A hose coupling for building sites is secured by a hollow screw, turned by a gloved hand. It screws into an iron head and pushes a steel tube forward with its front end, which is the datum.

What it has to do:
- Turn freely on the tube's 26.9 mm shank, between the tube's collar at the datum and a circlip 26.1 mm behind it.
- Engage an M32 × 1.5 female thread, which runs from 0 to 10.5 mm behind the datum when the screw is backed off. In front of the thread is a 34 mm bore.
- Advance 6.5 mm, then stop against the head's rear end, which is 37.5 mm across.
- Carry a pressed-on guard ring of 39.5 mm bore and 42 mm outside, whose rear end lies at 20 mm.
- Push with up to 1.63 kN, and take 3 Nm by hand.
- Stay within 55 mm across.
- Never rust fast in the head, in rain and cement dust.

Quantity: 20,000 a year.

Brass does not rust fast in an iron thread, so the nut can stay bare. At 20,000 a year a hot forging gives the lobed grip its shape, with 1.5 degrees of draft and round roots. Bore, thread and ring seat are then turned in one chucking, which keeps them true to each other.

The sleeve is 17 mm long. After 6.5 mm of advance, the step behind it meets the head's end, and 7.5 mm of thread is still engaged. The thread relief leaves a 1.4 mm wall. That is enough, because the push passes from nose to thread ahead of it and in a closed joint the relief carries only the hand's torque.

Behind the sleeve come a 3 mm seat, 0.05 mm larger than the ring's bore, and a 6 mm grip that stops the ring at 20 mm. Four lobes reach about 48 mm across, so 3 Nm takes about 63 N on each of two opposite lobes.

The part in OpenSCAD (millimetres):

```openscad
// Locking nut.

$fn = 180;
eps = 0.01;

LOCK_D = 32;
RELIEF_W = 3;  // thread reliefs
EDGE = 0.3;  // broken edges
NUT_BORE = 27;
SLEEVE_L = 17;
SEAT_L = 3;
GRIP_L = 6;
SLEEVE_RELIEF_D = 29.8;
SLEEVE_CHAMFER = 1.1;
GRIP_D = 42;
OVER_LOBES = 48;
LOBES = 4;
LOBE_R = 4.5;
LOBE_ROOT_R = 3.5;
LOBE_SLOPE = 30;
GRIP_DRAFT = 1.5;  // for the forging die
NUT_L = SLEEVE_L + SEAT_L + GRIP_L;
RING_BORE = 39.5;
SEAT_D = RING_BORE + 0.05;  // press fit on a fine straight knurl

ARC_STEPS = 24;

// An arc without its last point, which begins the next arc.
function arc(centre, r, from, to) = [
    for (i = [0 : ARC_STEPS - 1])
        let (a = from + (to - from) * i / ARC_STEPS)
        centre + r * [cos(a), sin(a)]
];

function polar(r, a) = r * [cos(a), sin(a)];

// The lobed outline of the nut at height z, inset by the draft.
function outline(z) =
    let (
        inset = (NUT_L - z) * tan(GRIP_DRAFT),
        pitch = 360 / LOBES,
        lobe_at = OVER_LOBES / 2 - LOBE_R,
        root_at = GRIP_D / 2 + LOBE_ROOT_R,
        // directions of the root's centre from the nut's axis and from the lobe's
        a = acos((pow(root_at, 2) + pow(lobe_at, 2) - pow(LOBE_R + LOBE_ROOT_R, 2))
                 / (2 * root_at * lobe_at)),
        b = atan2(root_at * sin(a), root_at * cos(a) - lobe_at)
    )
    [
        for (i = [0 : LOBES - 1])
            let (t = i * pitch, next = t + pitch)
            for (p = concat(
                arc(polar(lobe_at, t), LOBE_R - inset, t - b, t + b),
                arc(polar(root_at, t + a), LOBE_ROOT_R + inset, t + b + 180, t + a + 180),
                arc([0, 0], GRIP_D / 2 - inset, t + a, next - a),
                arc(polar(root_at, next - a), LOBE_ROOT_R + inset, next - a + 180, next - b + 180)
            )) p
    ];

// The lobed grip, drafted from its back over the whole length of the nut.
module grip(stock = 0) {
    low = -stock;
    high = NUT_L + stock;
    bottom = outline(low);
    top = outline(high);
    n = len(bottom);
    polyhedron(
        points = concat(
            [for (p = bottom) [p[0], p[1], low]],
            [for (p = top) [p[0], p[1], high]]
        ),
        faces = concat(
            [[for (i = [0 : n - 1]) i]],
            [[for (i = [n - 1 : -1 : 0]) n + i]],
            [for (i = [0 : n - 1]) let (j = (i + 1) % n) [i, n + i, n + j, j]]
        ),
        convexity = 6
    );
}

grip_at = SLEEVE_L + SEAT_L;
rim = OVER_LOBES / 2 + 0.5;
slope = (rim - GRIP_D / 2) * tan(LOBE_SLOPE);

module section() {
    polygon([
        [NUT_BORE / 2 + EDGE, 0],
        [LOCK_D / 2 - SLEEVE_CHAMFER, 0],
        [LOCK_D / 2, SLEEVE_CHAMFER],
        [LOCK_D / 2, SLEEVE_L - RELIEF_W],
        [SLEEVE_RELIEF_D / 2, SLEEVE_L - RELIEF_W + SLEEVE_CHAMFER],
        [SLEEVE_RELIEF_D / 2, SLEEVE_L],
        [SEAT_D / 2 - EDGE, SLEEVE_L],
        [SEAT_D / 2, SLEEVE_L + EDGE],
        [SEAT_D / 2, grip_at],
        [GRIP_D / 2, grip_at],
        [rim, grip_at + slope],
        [rim, NUT_L],
        [NUT_BORE / 2 + EDGE, NUT_L],
        [NUT_BORE / 2, NUT_L - EDGE],
        [NUT_BORE / 2, EDGE]
    ]);
}

module nut() {
    intersection() {
        rotate_extrude(convexity = 6) section();
        grip(stock = eps);
    }
}

nut();
```
